Design the left steering knuckle. Datum: the wheel's axis, at the face where the bearing housing sits. Inboard, forward and up are positive.

- Housing: 100 mm flange, four M8 screws on an 82 mm circle at 45 degrees, two 6 mm dowels 41 mm fore and aft. A 38 mm shaft neck passes through the middle.
- Lower ball joint: centre 57 inboard, 10 back, 100 down; its arm rises inboard at 26 degrees. Upper: 91 inboard, 10 forward, 100 up. Their studs point at each other, with 1:8 tapers that start at 14 mm diameter, 26 mm from the ball.
- Tie rod: ball 117 inboard, 105 back, 93 up, on a foot 19 mm below it, with an M12 bolt.
- The drive joint's boot, 78 mm across, turns between the ball joints.

The upper joint carries the wheel's 1.9 kN. A side skid adds 1.9 kN, inward or outward, at the ground, 315 mm below the axis. Both loads act at the tyre's middle, 58 mm outboard. A wedged wheel can put 18 kN into the tie rod. Two a year.

A casting would need a pattern for two pieces a year. Instead I bend a C from 12 mm S355: the web takes the housing, the two ears take the ball joints, and the upper ear runs on as the steering arm.

The ears' outer faces stand 74 mm from the axis, where the tapers start. Inside, 124 mm is free for the boot and the stud nuts. The bends have a 25 mm inner radius, about twice the thickness.

In a skid the lower ball takes the most. About the upper ball, the skid has a lever of 415 mm, the wheel's load 149 mm and the lower arm 164 mm, so that arm takes 1.9 × (415 + 149) / 164 = 6.5 kN. Its line passes 79 mm from the web's middle where the lower bend begins, and even alone the 100 mm wide web would see about 215 MPa there, under the 355 MPa of S355. A wedged wheel bends the arm's 50 mm waist to about 165 MPa. The ball also stands 25 mm above the plate's middle, and that twist takes the arm slightly past yield, so check toe afterwards.

The web alone would not hold a wedged wheel. The tie rod pulls 115 mm behind the upper ball and twists the web with 18 × 0.115 = 2.1 kN m: about 465 MPa of shear, where S355 yields at 205 MPa. So the C has a 12 mm S355 cheek on its front edge and one on its rear edge, from ear to ear and 45 mm deep from the housing's face, welded along the C inside and out. The outer seams lie in a 5 mm bevel, so that skimming the housing's face leaves their weld. The cheeks' middles stand 112 mm apart, so each takes 2.07 / 0.112 = 18.5 kN. Even if a cheek had no help from the web between the ear's middle and the wheel's axis, 68 mm, it would bend to about 310 MPa at most, under 355 MPa. They are no deeper because the lower stud's nut goes in from the front, and its corners come within 46.6 mm of the housing's face.

The tapers are milled after bending and welding, because both move the holes. The housing's face is skimmed flat first, across the cheeks' welds. The dowel holes are reamed with the housing screwed on, and the pair is marked.

The model, in CadQuery:

```python
"""Left knuckle. A C of plate: the web takes the bearing housing, the ears the ball joints, and the upper ear runs on as steering arm.
A cheek on each edge keeps the web from twisting when a wheel is wedged.
From the brief's datum, x is forward, y up and z inboard. ARMS and STEER_BALL instead have z up, and y outward from the vehicle's middle."""

import math
import cadquery as cq

SIDES = (-1, 1)
HOUSING_SCREW_R = 41
HOUSING_DOWELS, HOUSING_DOWEL_D = [(s * HOUSING_SCREW_R, 0) for s in SIDES], 6
ARMS = {"Lower": cq.Vector(-10, 345, -100), "Upper": cq.Vector(10, 311, 100)}  # ball centre
STUD_TAPER = (14, 12.5)
KNUCKLE_Y, KNUCKLE_T, KNUCKLE_W, KNUCKLE_BEND_R, EAR_Z = 402, 12, 100, 25, 74
CHEEK_DEPTH = 45  # from the housing's face; the lower stud's nut still passes it from the front
ROD_END_H = 19
STEER_BALL = cq.Vector(-105, 285, EAR_Z + ROD_END_H)


def polar(r, degrees):
    return cq.Vector(r * math.cos(math.radians(degrees)), r * math.sin(math.radians(degrees)), 0)


def outline(corners):
    """The wire on XZ drawn anticlockwise round points (x, y) and circles (x, y, r), from a point; r is negative in a hollow."""
    circles = [(cq.Vector(c[0], c[1], 0), c[2] if len(c) > 2 else 0) for c in corners]
    pairs = list(zip(circles, circles[1:] + circles[:1]))
    normals = [math.degrees(math.atan2((b - a).y, (b - a).x) - math.acos((ra - rb) / (b - a).Length)) for (a, ra), (b, rb) in pairs]
    path = cq.Workplane("XZ").moveTo(*corners[0][:2])
    for ((a, ra), (b, rb)), before, after in zip(pairs, normals[-1:] + normals, normals):
        if ra:
            sweep = (after - before) % 360 - (360 if ra < 0 else 0)
            middle, end = a + polar(ra, before + sweep / 2), a + polar(ra, after)
            path = path.threePointArc((middle.x, middle.y), (end.x, end.y))
        end = b + polar(rb, after)
        path = path.lineTo(end.x, end.y)
    return path.close()


def trough(length, width, height, r):
    """A block along x, standing on z = 0, with its two long bottom edges rounded."""
    return cq.Workplane("XY").box(length, width, height, centered=(True, True, False)).edges("|X and <Z").fillet(r)


def inboard(p):
    return p.x, KNUCKLE_Y - p.y


lower, upper = ARMS["Lower"], ARMS["Upper"]
half, root = KNUCKLE_W / 2, KNUCKLE_T + KNUCKLE_BEND_R + 10
bend = KNUCKLE_BEND_R + KNUCKLE_T
ears = {-1: [(-half, 0), (half, 0), (half, root), (*inboard(lower), 20), (-half, root)],
        1: [(-half, 0), (half, 0), (half, root), (*inboard(upper), 20), (-42, 135, -25), (*inboard(STEER_BALL), 17), (-75, 40, -25)]}

plate = trough(260, 2 * EAR_Z, 150, bend).cut(
    trough(280, 2 * (EAR_Z - KNUCKLE_T), 150, KNUCKLE_BEND_R).translate((0, 0, KNUCKLE_T))
)
blank = outline(ears[-1]).extrude(EAR_Z).union(outline(ears[1]).extrude(-EAR_Z))
knuckle = plate.intersect(blank)

for s in SIDES:  # the cheeks, welded on the C's rear and front edges
    cheek = trough(KNUCKLE_T, 2 * EAR_Z, CHEEK_DEPTH, bend)
    knuckle = knuckle.union(cheek.translate((s * (half + KNUCKLE_T / 2), 0, 0)))

knuckle = (
    knuckle
    .cut(cq.Workplane("XY").circle(48 / 2).extrude(20))
    .cut(cq.Workplane("XY").polarArray(HOUSING_SCREW_R, 45, 360, 4).circle(8 / 2).extrude(20))
    .cut(cq.Workplane("XY").pushPoints(HOUSING_DOWELS).circle(HOUSING_DOWEL_D / 2).extrude(20))
    .cut(cq.Workplane("XZ", origin=(0, EAR_Z, 0)).moveTo(*inboard(STEER_BALL)).circle(12.1 / 2).extrude(20))
)

for ball, ear in ((lower, -1), (upper, 1)):
    x, z = inboard(ball)
    seat = cq.Solid.makeCone(STUD_TAPER[0] / 2, STUD_TAPER[1] / 2, KNUCKLE_T, cq.Vector(x, ear * EAR_Z, z), cq.Vector(0, -ear, 0))
    knuckle = knuckle.cut(cq.Workplane(obj=seat))

result = knuckle
```
